We need a cell door for a ball toy that rolls on this very face, so nothing may stand out of the sphere: radius 42.5 mm, wall 1.7 mm. Datum is the ball's lowest point, z up.

The opening is 57.3 x 33.3 mm, long side on x, corners 1.35 mm. At the -x end it runs through a neck 6.7 mm wide into a round bay, 7.7 mm across at x -32.6, that ends at z 21.8. An M2.5 lock nut waits above at z 24.6. The screw is M2.5 x 8, pan head 5 x 2.1 mm, with a 1.8 mm waist over its first 4.6 mm. It must stay with the door when undone. At the +x end the shell has a way 6.4 mm wide behind its edge. Behind the opening the shell narrows to a cell bay of 54.9 x 29.5 mm, and the ledge so left backs the door.

Two AA cells lie inside along x, axes at y ±7.4, z 20. In a fall they push out with 25 N. The cell at y -7.4 has its plus toward +x, the other toward -x. The owner must see which way round they go. Yearly need: 50,000.

The door is part of the rolling face, so it is a piece of the same sphere, 57 x 33 x 1.7 mm, with 0.15 mm of play all round. It is moulded in ABS.

One screw is enough if the other end hooks in. A tab 6 mm wide reaches 1.5 mm past the door's edge, behind the shell. The cells' 25 N is shared about equally by tab and screw. The tab slopes at about 45° with the ball, so to carry its 13 N it is pressed with 18 N, at most 2.1 mm from its root. Over a section 6 x 1.15 mm that is 29 MPa, which ABS bears in a fall, as it yields at about 40 MPa.

The ear is 7.4 mm across. It seats the screw's head at z 20.3, which keeps it about 0.2 mm inside the ball. Above the head is a lip, 0.8 mm thick with a 2.2 mm hole. The thread cuts through it once, and then the waist runs free in it and the screw stays.

Two ribs at x ±12 cradle the cells with 0.35 mm of play. Plus and minus marks are sunk 0.25 mm, so that they do not touch the floor.

The part in FreeCAD (millimetres):

```python
"""Door."""

import math
import FreeCAD as App
import Part
from FreeCAD import Vector

BALL_R = 42.5
SEAM_Z = BALL_R
WALL = 1.7
INNER_R = BALL_R - WALL
MID_R = BALL_R - WALL / 2
DRAFT = 0.6
RIB = 1.1
CELL_D = 14.3
CELL_Y = 7.4
CELL_Z = 20
BAY_W = 29.5
DOOR_L = 57
DOOR_W = 33
DOOR_CORNER = 1.2
TAB_W = 6
TAB_T = 1.2
TAB_ROOT = 3
TAB_REACH = 1.5
EAR_X, EAR_D, EAR_NECK, EAR_SEAT_Z, EAR_TOP_Z = -32.6, 7.4, 6.4, 20.3, 21.8
M25_CLEAR = 2.7
M25_HEAD_ROOM = 5.2
LIP_D = 2.2
LIP_T = 0.8
CRADLE_X, CRADLE_PLAY = 12, 0.35
MARK_X, MARK_L, MARK_W, MARK_DEPTH = 23, 7, 1, 0.25
LEDGE_TOP_Z = 26  # height of the blocks from which the door is cut


def ball(radius):
    """A sphere about the ball's centre."""
    sphere = Part.makeSphere(radius, Vector(0, 0, SEAM_Z))
    sphere.rotate(Vector(0, 0, 0), Vector(0, 0, 1), 110)
    return sphere


def post(d, root, end, at=(0, 0)):
    """A drafted boss or core pin from the height root up to its free end, where it is d across."""
    height = end - root
    return Part.makeCone(d / 2 + height * math.tan(math.radians(DRAFT)), d / 2, height, Vector(*at, root))


def block(length, width, root, end, at=(0, 0)):
    """A drafted rib, length x width at its free end."""
    def outline(grow, z):
        x, y = length / 2 + grow, width / 2 + grow
        corners = [(-x, -y), (x, -y), (x, y), (-x, y), (-x, -y)]
        return Part.makePolygon([Vector(at[0] + u, at[1] + v, z) for u, v in corners])

    spread = (end - root) * math.tan(math.radians(DRAFT))
    return Part.makeLoft([outline(spread, root), outline(0, end)], True, True)


def pin(d, low, high, at=(0, 0)):
    """A plain pin or hole."""
    return Part.makeCylinder(d / 2, high - low, Vector(*at, low))


def door_plug(radius):
    """All that lies within the door's outline and outside a sphere."""
    plate = Part.makeBox(DOOR_L, DOOR_W, LEDGE_TOP_Z, Vector(-DOOR_L / 2, -DOOR_W / 2, -1))
    upright = [e for e in plate.Edges if e.BoundBox.ZLength > LEDGE_TOP_Z / 2]
    plate = plate.makeFillet(DOOR_CORNER, upright)
    neck = Part.makeBox(EAR_D, EAR_NECK, LEDGE_TOP_Z, Vector(EAR_X, -EAR_NECK / 2, -1))
    return plate.fuse(neck).removeSplitter().cut(ball(radius))


door = door_plug(INNER_R)
door = door.fuse(post(EAR_D, 8, EAR_TOP_Z, (EAR_X, 0))).removeSplitter()

# two cradles keep the cells up
for x in (-CRADLE_X, CRADLE_X):
    cradle = block(RIB, BAY_W - 4, 0, CELL_Z - CELL_D / 2 + 1.2, (x, 0))
    for y in (-CELL_Y, CELL_Y):
        cradle = cradle.cut(Part.makeCylinder(CELL_D / 2 + CRADLE_PLAY, 4, Vector(x - 2, y, CELL_Z), Vector(1, 0, 0)))
    door = door.fuse(cradle).removeSplitter()
door = door.common(ball(BALL_R))

# tab, which lies on the inside of the shell
tab = Part.makeBox(TAB_ROOT + TAB_REACH, TAB_W, LEDGE_TOP_Z, Vector(DOOR_L / 2 - TAB_ROOT, -TAB_W / 2, 0))
beyond = Part.makeBox(2 * TAB_REACH, 2 * TAB_W, LEDGE_TOP_Z, Vector(DOOR_L / 2, -TAB_W, 0)).cut(ball(INNER_R - 0.05))
tab = tab.common(ball(MID_R)).cut(ball(INNER_R - TAB_T)).cut(beyond)
door = door.fuse(tab).removeSplitter()

door = door.cut(post(M25_HEAD_ROOM, 8, EAR_SEAT_Z, (EAR_X, 0)))
door = door.cut(pin(LIP_D, EAR_SEAT_Z, EAR_TOP_Z, (EAR_X, 0)))
door = door.cut(pin(M25_CLEAR, EAR_SEAT_Z + LIP_T, EAR_TOP_Z, (EAR_X, 0)))

# polarity of the cells
inside = ball(BALL_R - MARK_DEPTH)
minus, upright_bar = [
    Part.makeBox(MARK_W, MARK_L, LEDGE_TOP_Z, Vector(MARK_X - MARK_W / 2, y - MARK_L / 2, 0))
    for y in (CELL_Y, -CELL_Y)
]
cross_bar = Part.makeBox(MARK_L, MARK_W, LEDGE_TOP_Z, Vector(MARK_X - MARK_L / 2, -CELL_Y - MARK_W / 2, 0))
plus = upright_bar.fuse(cross_bar).removeSplitter()
for mark in (minus, plus):
    door = door.cut(mark.cut(inside))

result = door.removeSplitter()
Part.show(result)
```
